Two hundred a year are needed of a seal that keeps hose water and dust out of a drone's electronics room. It lies between a flat aluminium plate and the rim of a plastic wall, across a gap of 2 mm that the frame's spacers fix. The rim is 8 mm wide; its outline is 260 x 190 mm about the centre, with each corner cut off by 40 x 40 mm and rounded to 10 mm. Round spacers of 7 mm stand inside it, 76 mm either side of the centre.

The gap is fixed, so the seal has to make its own pressure. Closed-cell foam 3 mm thick, squeezed to 2 mm, gives up a third of its height. That takes up unevenness in wall and plate without bending either, and closed cells don't soak up water.

The ring follows the rim's outline and is 8 mm wide all round, the slanted corners included, so the whole rim bears on it. Its inner edge runs 87 mm from the centre, 7.5 mm clear of the spacers. It is one closed ring without a joint that could leak.

I cut it by laser from sheet, which needs no die. It is glued to the wall's rim, so that it stays put while the plate is lowered.

The model, in build123d:

```python
"""Bay gasket."""

import math
from build123d import *

BAY_PLAN = (130, 95, 40, 40)
BAY_RIM = 8
FOAM_T = 3


def mirrored(half):
    """An outline that is symmetric about its first axis, from the corners above it."""
    return [*half, *[(x, -y, *r) for x, y, *r in reversed(half) if y]]


def quartered(quarter):
    """An outline that is symmetric about both axes, from the corners of one quarter."""
    return mirrored([*quarter, *[(-x, y, *r) for x, y, *r in reversed(quarter) if x]])


def octagon(half_x, half_y, cut_x, cut_y, *radius):
    return quartered([(half_x, half_y - cut_y, *radius), (half_x - cut_x, half_y, *radius)])


def level(z):
    return Plane.XY.offset(z)


def outline(corners, plane=Plane.XY):
    """A closed sketch; a corner with a third number is rounded by it."""
    with BuildSketch() as sketch:
        twice_area = sum(a[0] * b[1] - b[0] * a[1] for a, b in zip(corners, [*corners[1:], corners[0]]))
        Polygon(*[c[:2] for c in (corners if twice_area > 0 else corners[::-1])], align=None)
        for x, y, *radius in corners:
            if radius:
                fillet(sketch.vertices().sort_by_distance((x, y, 0))[0], radius[0])
    return plane * sketch.sketch


def cut(sketch, depth):
    extrude(sketch, amount=depth, mode=Mode.SUBTRACT)


def bay_plan(inset, z):
    x, y, cut_x, cut_y = BAY_PLAN
    less = inset * (2 - math.sqrt(2))
    return outline(octagon(x - inset, y - inset, cut_x - less, cut_y - less, 10 - inset), level(z))


with BuildPart() as gasket:
    extrude(bay_plan(0, 0), amount=FOAM_T)
    cut(bay_plan(BAY_RIM, 0), FOAM_T)

result = gasket.part
```
